The forearm of a robot arm hangs on its elbow drive by this link, which passes on all the lifting torque. Datum: elbow axis at the face of the drive's flange; y outward, z along the forearm.

- Flange Ø38 with a Ø16 centre bore: six M3 threads on Ø28, every 60° from +z, which start 5.5 behind its face; Ø3 pins, 3 proud, at 30 and 150° toward +x.
- Fixed plate behind the flange: 28.5 radius, outer face y = −0.5. Its stop lugs, radius 22.5 to 28, rise to y = 3.5 and must meet flanks at x = ±13.
- Forearm seat, side face at y = −4.5: M3 threads at x ±11, z 80 and 92.5; Ø3 pins, 4 proud, at x ±11, z 86.25.
- Cover: inner face at y = 7 near the axis, 2 at z = 97. It needs an M2.5 thread at x = 0, z = 60.
- Peak torque 24 N m. Yearly need: 1,000.

The link must start outside the fixed plate and end 4.5 mm further in, on the seat, while the cover closes in on it. So it is cranked. A 4 mm blade with a round end lies on the flange. At z = 31, just past the plate's 28.5 mm radius, it steps in to a second blade, 4.5 mm thick and 30 mm wide. The two overlap up to z = 42, so the step is solid.

The neck is 26 mm wide, and its flanks are the faces that the stop lugs meet. At 24 N m it sees at most 24,000/(4 x 26²/6) = 53 MPa, so 6061-T6 is ample.

A 1.5 mm pilot centres the blade in the flange, and the pins carry torque. All main screws are countersunk to stay under the cover. The cover's own screw finds a thread through the long blade.

It is milled from the solid: pilot, inner faces and holes first, then the outer faces and countersinks.

CAD program (build123d, mm):

```python
"""Elbow drive fork. The flange's face, y = 0 in the brief, lies at y = 30.5 here; x and z are the same."""

import math
from dataclasses import dataclass, replace
from build123d import *

LEAD_IN = 0.3
SLIP = 0.04
TIGHT = 0.02
PILOT_HEIGHT = 1.5
BOND = 0.02
IDLER_FLOAT = 0.1  # an idler's journal slips into its bearing and is bonded with this end float, so that neither a press nor the stack of the fork loads the balls
PITCH = {1.6: 0.35, 2: 0.4, 2.5: 0.45, 3: 0.5, 4: 0.7, 5: 0.8}
CLEARANCE = {1.6: 1.8, 2: 2.4, 2.5: 2.9, 3: 3.4, 4: 4.5, 5: 5.5}
CAP_HEAD = {2: 3.8, 2.5: 4.5, 3: 5.5, 4: 7}
DOWEL_PLAY = 0.06  # in the piece that slips over a pair of dowels
CAP, CAP_SPIGOT, CROSS_ROLLER, COVER, CARRIER_TOP = 3, 0.8, 5, 2, 2
BEARING_BACK = CAP + CAP_SPIGOT + CROSS_ROLLER
BELL = 1.2
MAGNET = 1.5
DRIVER_T = 1
DRIVER_SCREW_R = 14.5
ENCODER_GAP = 2
CAP_SCREW_ANGLES, COVER_SCREW_ANGLES, RADIAL_SCREW_ANGLES, SIX = (90, 210, 330), (45, 135, 225, 315), (90, 270), tuple(range(0, 360, 60))
RADIAL_SCREW_BACK = 5.5
MOUNT_DOWEL_ANGLES = (15, 165)
OUTPUT_DOWEL_ANGLES = (30, 150)
RING_GEAR_RIM = 2
CARRIER_WEB = 1.6
STAGE_PLATE = 1
GEAR_GAP = 0.3
GUARD_WALL = 0.8
GUARD_GAP = 0.5
WIRE_GROOVE = (6.4, 2)
IDLER_BORE = 11
J4_SPIRAL_R = 17.5
SPIRAL_DEPTH = 2.3
SPIRAL_WALL = 1.5
SPIRAL_POST = 6
FORK_T = 4
STAY_T = 2.5
ELBOW_FORK_R, ELBOW_FORK_NECK, ELBOW_FORK_HALF, ELBOW_FORK_STEP, ELBOW_FORK_INNER = 19, 13, 15, (31, 42), (26, 30.5)
J5_SEAT_SCREWS_AT = (11, (80, 92.5))
ELBOW_FORK_TOP = 96.8
REAR_ROWS = [(6, 23.5, 30, 17, 37.6, -19, 29, -25.5), (20, 22, 30, 15.5, 37.6, -19, 29, -25.7), (33, 21, 30, 14.5, 37.5, -19.3, 29, -26.5), (46, 25.2, 29, 17.5, 37.1, -20.3, 28.5, -27.8),
             (60, 30.8, 27.5, 22, 36.6, -21.7, 28, -29.5), (80, 32.7, 26.5, 24, 35.6, -23.5, 27, -31.8), (102, 33.8, 26, 25, 34.5, -25, 26, -33.5), (126, 34.4, 25, 25.5, 33.2, -25.5, 25, -34.2)]
SHELL_SCREWS_AT = {"shoulder": (0, 0), "shoulder idler": (0, -12), "upper": (13, 93), "neck": (0, 252), "rear": (0, 60), "front": (0, 110), "cover": (0, 212)}  # x, z
Y = Vector(0, 1, 0)
Z = Vector(0, 0, 1)
LEFT, RIGHT = 1, -1  # the driven side, +y, and the idler side


def spot(origin, z=Z, x=None):
    return Location(Plane(origin, x_dir=x, z_dir=z))


def flank(y):
    """A sketch plane with x across and z up; it extrudes toward -y."""
    return Plane.XZ.offset(-y)


def polar(r, angle):
    return r * math.cos(math.radians(angle)), r * math.sin(math.radians(angle))


def circle_of(d, angles, z=0):
    return tuple(Pos(*polar(d / 2, a), z) for a in angles)


def shifted(corners, by, closed=True):
    """The corners of a polygon whose sides have all moved to their left."""
    ways = [(b - a).normalized() for a, b in zip(corners, corners[1:] + corners[:1])][:None if closed else -1]
    pairs = zip(ways[-1:] + ways, ways) if closed else zip(ways[:1] + ways, ways + ways[-1:])
    return [p + Z.cross(u + v) * (by / (1 + u.dot(v))) for p, (u, v) in zip(corners, pairs)]


def outline(points, inset=0):
    """A face through corners (x, y) or (x, y, radius), drawn in by inset."""
    if sum(a[0] * b[1] - a[1] * b[0] for a, b in zip(points, points[1:] + points[:1])) < 0:
        points = points[::-1]
    corners, bends = shifted([Vector(*p[:2]) for p in points], inset), []
    for before, p, after, given in zip(corners[-1:] + corners, corners, corners[1:] + corners[:1], points):
        u, v = (p - before).normalized(), (after - p).normalized()
        turn = math.atan2(u.cross(v).Z, u.dot(v))
        r = max(given[2] - math.copysign(1, turn) * inset, 0.3) if len(given) > 2 else 0
        run = r * math.tan(abs(turn) / 2)
        bends.append((p - u * run, p + (v - u).normalized() * r * (1 / math.cos(turn / 2) - 1), p + v * run) if r else (p,))
    edges = []
    for bend, following in zip(bends, bends[1:] + bends[:1]):
        edges += [Edge.make_three_point_arc(*bend)] if len(bend) > 1 else []
        edges += [Edge.make_line(bend[-1], following[0])] if (bend[-1] - following[0]).length > 1e-5 else []
    return Face(Wire(edges))


def oblong(x0, x1, y0, y1, r=0):
    return [(x, y, r) if r else (x, y) for x, y in ((x0, y0), (x1, y0), (x1, y1), (x0, y1))]


def keyhole(r, half, length, blend, corner):
    """A round end about the origin, on a leg that runs to y = length."""
    with BuildSketch() as sketch:
        Circle(r, mode=Mode.ADD)
        with Locations((0, length / 2)):
            Rectangle(2 * half, abs(length))
        fillet(sketch.vertices().filter_by(lambda v: abs(abs(v.X) - half) < 1e-6 and abs(v.Y) < r), blend)
        fillet(sketch.vertices().filter_by(lambda v: abs(v.Y - length) < 1e-6), corner)
    return sketch.sketch


def chamfered(profile):
    """The corners (r, z) of a turned profile; a third figure breaks that corner."""
    points = []
    for before, p, after in zip(profile[-1:] + profile, profile, profile[1:] + profile[:1]):
        here = Vector(*p[:2])
        points += [tuple(here + (Vector(*q[:2]) - here).normalized() * p[2])[:2] for q in (before, after)] if len(p) > 2 else [p]
    return points


def half_section(profile):
    return Plane.XZ * Face(Wire.make_polygon(chamfered(profile)))


def peg(place, d, height, shoulder_d=0, shoulder=0):
    """A pilot or journal with its lead-in, standing on place; a shoulder may come first."""
    root = [(shoulder_d / 2, 0), (shoulder_d / 2, shoulder), (d / 2, shoulder)] if shoulder else [(d / 2, 0)]
    return place * Solid.revolve(half_section([(0, 0), *root, (d / 2, height, LEAD_IN), (0, height)]), 360, Axis.Z)


@dataclass(frozen=True)
class Hole:
    """Its mouth is at place, and it runs along -z. how: drill, tap, ream, face (a flat floor), open (milled out) or bore (an H7 seat)."""
    place: Location
    d: float
    depth: float
    how: str = "drill"
    through: bool = False
    sink: float = 0  # a 90 degree countersink of this diameter
    recess: tuple = ()  # a counterbore: diameter, depth

    @property
    def drill(self):
        return round(self.d - PITCH[self.d], 2) if self.how == "tap" else self.d

    @property
    def drilled(self):
        return self.depth + (0 if self.through else {"tap": 1.5 * PITCH.get(self.d, 0), "ream": 0.6}.get(self.how, 0))

    def solid(self):
        r, core = self.d / 2, self.drill / 2
        mouth = [(self.sink / 2, 1), (self.sink / 2, 0), (r, r - self.sink / 2)] if self.sink else [(r, 0)]
        mouth = [(self.recess[0] / 2, 0), (self.recess[0] / 2, -self.recess[1]), (r, -self.recess[1])] if self.recess else mouth
        foot = [(r, -self.depth), (core, -self.depth)] if core < r and not self.through else []
        point = 0 if self.through or self.how in ("bore", "face") else core * math.tan(math.radians(20))
        end = [(r if self.through else core, -self.drilled), (0, -self.drilled - point)]
        return self.place * Rot(0, 0, 20) * Solid.revolve(half_section([(0, mouth[0][1]), *mouth, *foot, *end]), 360, Axis.Z)


def pierce(*lists):
    for hole in (hole for holes in lists for hole in holes):
        add(hole.solid(), mode=Mode.SUBTRACT)


class Fasteners:
    def at(self, frame):
        return replace(self, places=tuple(frame * p for p in self.places))

    def on(self, hand):
        return replace(self, places=tuple(p for p in self.places if p.position.Y * hand > 0))


@dataclass(frozen=True)
class Screws(Fasteners):
    """Equal screws. A place is the middle of the face that the head bears on, or a countersunk head's top."""
    head: str  # Cap, Countersunk, Set, or Shell (countersunk, and locked by a patch: liquid thread lock would craze the shells)
    m: float
    length: float
    places: tuple

    @property
    def piece(self):
        return f"{self.head} screw M{self.m:g}x{self.length:g}" + (", nylon patch" if self.head == "Shell" else ", thread lock")

    def heads(self, grip, sunk=0):
        """The holes in the piece that the heads bear on; cap heads lie sunk below its face."""
        if self.head != "Cap":
            return [Hole(p, CLEARANCE[self.m], grip, through=True, sink=round(2.24 * self.m + 0.05, 1)) for p in self.places]
        recess = (math.ceil(2 * CAP_HEAD[self.m] + 0.5) / 2, sunk) if sunk else ()
        return [Hole(p * Pos(0, 0, sunk), CLEARANCE[self.m], grip + sunk, through=True, recess=recess) for p in self.places]

    def passing(self, start, thickness):
        return [Hole(p * Pos(0, 0, -start), CLEARANCE[self.m], thickness, through=True) for p in self.places]

    def tapped(self, grip, through=0):
        depth = through or round(self.length - grip + 1.5 * PITCH[self.m] + 0.05, 1)
        return [Hole(p * Pos(0, 0, -grip), self.m, depth, "tap", bool(through)) for p in self.places]


@dataclass(frozen=True)
class Dowels(Fasteners):
    """Equal pins. A place lies on the joint's face, and the pin stands out of it by out."""
    d: float
    length: float
    out: float
    places: tuple

    @property
    def piece(self):
        return f"Dowel {self.d:g}x{self.length:g}"

    @property
    def join(self):
        return "press" if self.d > 2 else "glue"  # pins up to 2 are bonded into a hole with play

    def tight(self, start=0, through=0):
        """The holes that hold them."""
        return [Hole(p * Pos(0, 0, -start), self.d + (BOND if self.join == "glue" else -TIGHT), through or self.length - self.out - start + 0.2, "ream", bool(through)) for p in self.places]

    def loose(self, through=0):
        """The holes in the piece that slips over them."""
        return [Hole(p * (Pos(0, 0, through) if through else Rot(180, 0, 0)), self.d + DOWEL_PLAY, through or self.out + 0.2, "ream", bool(through)) for p in self.places]


def midway(screws_at):
    return screws_at[0], [sum(screws_at[1]) / 2]


def from_both_sides(y, x, heights):
    return tuple(spot((dx, hand * y, z), hand * Y) for hand in (LEFT, RIGHT) for dx in (-x, x) for z in heights)


@dataclass(frozen=True)
class Size:
    name: str
    d: float
    length: float
    nose: float  # the output flange stands so far before the cap
    cross_roller: tuple  # bore, outside
    gear_end: float
    air_gap: float
    stack: float
    stator_bore: float
    slots: int  # the larger motors have more, and so narrower poles, whose flux the rotor's thin yoke can carry
    rotor_bearing: tuple  # bore, outside, width
    idler_bearing: tuple
    room: float  # from the driver board's back to the cover's outside
    skirt: float
    circle: float
    m: float
    mount_angles: tuple
    output_circle: float
    output_m: float
    pilot: float
    rod: float
    output_dowel: tuple  # long, standing out
    module: float
    stages: tuple  # from the motor to the output: the sun's teeth, and how many planets

    poles = property(lambda k: k.slots * 7 // 6)
    bore = property(lambda k: k.cross_roller[1])
    gear_d = property(lambda k: k.bore - 2)
    flange_d = property(lambda k: k.cross_roller[0] + 3)
    back = property(lambda k: k.length - COVER)
    board = property(lambda k: k.length - k.room)
    bell_back = property(lambda k: k.board - DRIVER_T - ENCODER_GAP - MAGNET)
    stator_front = property(lambda k: k.gear_end + 4)
    stator_back = property(lambda k: k.bell_back - BELL - 0.7)
    hub_front = property(lambda k: k.bell_back - 4.3)
    guard_back = property(lambda k: k.bell_back + GUARD_GAP + GUARD_WALL)
    ring_d = property(lambda k: k.gear_d - 2 * RING_GEAR_RIM)
    ratio = property(lambda k: round(math.prod(1 + k.ring_d / (k.module * teeth) for teeth, _ in k.stages), 3))
    face_width = property(lambda k: (k.gear_end - GEAR_GAP - BEARING_BACK - CARRIER_WEB) / len(k.stages) - STAGE_PLATE)
    small_m = property(lambda k: 1.6 if k.m == 2 else k.m)
    web = property(lambda k: k.nose + CARRIER_TOP)

    def cap_screws(self):
        return Screws("Countersunk", self.small_m, 6 if self.m == 2 else 8, circle_of(self.circle, CAP_SCREW_ANGLES))

    def mount_screws(self, head, length, grip):
        return Screws(head, self.m, length, circle_of(self.circle, self.mount_angles, grip))

    def cover_screws(self, plate=0):
        places = tuple(spot((*polar(self.circle / 2, a), -self.length - plate), -Z) for a in COVER_SCREW_ANGLES)
        return Screws("Countersunk", self.small_m, 6 if self.m == 2 else 10, places)

    def radial_screws(self):
        return Screws("Countersunk", self.m, 10, tuple(spot((*polar(self.d / 2 - 0.2, a), RADIAL_SCREW_BACK - self.length), polar(1, a)) for a in RADIAL_SCREW_ANGLES))

    def board_screws(self):
        return Screws("Cap", 2, 4, circle_of(2 * DRIVER_SCREW_R, (90, 270), DRIVER_T - self.board))

    def output_screws(self, head, length, grip):
        return Screws(head, self.output_m, length, circle_of(self.output_circle, SIX, self.nose + grip))

    def mount_dowels(self):
        return Dowels(self.m, 10, 2.5, circle_of(self.circle, MOUNT_DOWEL_ANGLES))

    def output_dowels(self):
        return Dowels(self.output_m, *self.output_dowel, circle_of(self.output_circle, OUTPUT_DOWEL_ANGLES, self.nose))


MEDIUM = Size("Medium", 57, 54, 3.5, (35, 46), 23, 38, 9, 20, 24, (8, 16, 5), (15, 21, 4), 8.6, 2, 50.5, 2.5, SIX, 28, 3, 16, 36, (12, 3), 0.4, ((14, 3), (20, 3)))  # 48.9:1
J4_OUT = spot((0, MEDIUM.length / 2, 0), Y, Z)
J4_OUTPUT = MEDIUM.output_screws("Countersunk", 16, FORK_T).at(J4_OUT)
J5_SEAT_SCREWS = Screws("Countersunk", 3, 10, from_both_sides(ELBOW_FORK_INNER[1], *J5_SEAT_SCREWS_AT))
J5_SEAT_DOWELS = Dowels(3, 8, 4, from_both_sides(ELBOW_FORK_INNER[0], *midway(J5_SEAT_SCREWS_AT))).on(LEFT)


def row_at(rows, z):
    """The row at z: straight between few rows, else on curves that pass through them all and never overshoot."""
    k = max(i for i in range(len(rows) - 1) if i == 0 or rows[i][0] <= z)
    rates = [[(v - u) / (b[0] - a[0]) for u, v in zip(a, b)] for a, b in zip(rows, rows[1:])]
    slopes = [rates[0], *([2 * p * q / (p + q) if p * q > 0 else 0 for p, q in zip(a, b)] for a, b in zip(rates, rates[1:])), rates[-1]]
    h = rows[k + 1][0] - rows[k][0]
    t = (z - rows[k][0]) / h
    if len(rows) < 5:
        return [a + (b - a) * t for a, b in zip(rows[k], rows[k + 1])]
    return [(1 + 2 * t) * (1 - t) ** 2 * a + t * (1 - t) ** 2 * h * p + t * t * (3 - 2 * t) * b + t * t * (t - 1) * h * q for a, b, p, q in zip(rows[k], rows[k + 1], slopes[k], slopes[k + 1])]


def half_width(rows, z):
    return row_at(rows, z)[4]


def shell_screws(rows, length, left, right=None):
    places = (spot((x, hand * round(half_width(rows, z) - 0.3, 1), z), hand * Y) for hand, (x, z) in ((LEFT, SHELL_SCREWS_AT[left]), (RIGHT, SHELL_SCREWS_AT[right or left])))
    return Screws("Shell", 2.5, length, tuple(places))


REAR_SHELL_SCREWS = shell_screws(REAR_ROWS, 10, "rear")


def tapped_for_shell(screws, face, through=0):
    return [hole for p in screws.places for hole in replace(screws, places=(p,)).tapped(abs(p.position.Y) - face, through)]


def pilot(k, output):
    """The boss by which a link sits in a drive's output flange."""
    return peg(output * Pos(0, 0, k.nose) * Rot(180, 0, 0), k.pilot - SLIP, PILOT_HEIGHT)


def fork(k, hand, r, neck, half, step, inner, top, window, spiral, holes, posts=(), stay=0):
    """A round blade on the drive's flange or in its idler bearing, which steps in to a long blade. The harness winds up in the idler's outer face."""
    face = k.length / 2 + k.nose
    outside = flank(hand * (face + FORK_T))
    with BuildPart() as part:
        extrude(outside * keyhole(r if hand == LEFT else spiral + SPIRAL_WALL, neck, step[1], 12, 2), FORK_T, -hand * Y)
        extrude(flank(hand * face) * outline(oblong(-half, half, *step, 2)), face - inner[0], -hand * Y)
        extrude(flank(hand * inner[1]) * outline(oblong(-half, half, step[0], top, 2)[:2] + oblong(-half, half, step[0], top, 0 if stay else 2)[2:]), inner[1] - inner[0], -hand * Y)
        if stay:
            extrude(flank(hand * inner[0]) * outline([(-half, top), (half, top), (half, stay, 2), (-half, stay, 2)]), STAY_T, hand * Y)
        for z0, z1 in window:
            extrude(flank(hand * inner[1]) * outline(oblong(6 - half, half - 6, z0, z1, 5.2)), inner[1] - inner[0], -hand * Y, mode=Mode.SUBTRACT)
        if hand == LEFT:
            output = spot((0, k.length / 2, 0), Y, Z)
            add(pilot(k, output))
            pierce(k.output_dowels().at(output).loose(FORK_T))
        else:
            d, _, width = k.idler_bearing
            add(peg(spot((0, -face, 0), Y), d - SLIP, k.nose + width, d + 2, k.nose - IDLER_FLOAT))
            with BuildSketch(outside):
                Circle(spiral)
                for at in posts:
                    with Locations(at):
                        Circle(SPIRAL_POST / 2, mode=Mode.SUBTRACT)
            extrude(amount=-SPIRAL_DEPTH, mode=Mode.SUBTRACT)
            extrude(outside * outline(oblong(-WIRE_GROOVE[0] / 2, WIRE_GROOVE[0] / 2, 0, step[1] + 1)), SPIRAL_DEPTH, Y, mode=Mode.SUBTRACT)
            pierce([Hole(spot((0, SPIRAL_DEPTH - face - FORK_T, 0), -Y), IDLER_BORE, FORK_T - SPIRAL_DEPTH + k.nose + width, "ream", True, IDLER_BORE + 2)])
        pierce(*holes)
    return part.part


hand = LEFT

blade = ELBOW_FORK_INNER[1] - ELBOW_FORK_INNER[0]
holes = [J5_SEAT_SCREWS.on(hand).heads(blade), J5_SEAT_DOWELS.on(hand).loose(blade), J4_OUTPUT.on(hand).heads(FORK_T), tapped_for_shell(REAR_SHELL_SCREWS.on(hand), ELBOW_FORK_INNER[1], blade)]

result = fork(MEDIUM, hand, ELBOW_FORK_R, ELBOW_FORK_NECK, ELBOW_FORK_HALF, ELBOW_FORK_STEP, ELBOW_FORK_INNER, ELBOW_FORK_TOP, [(44.5, 56)] if hand == RIGHT else [], J4_SPIRAL_R, holes)
```
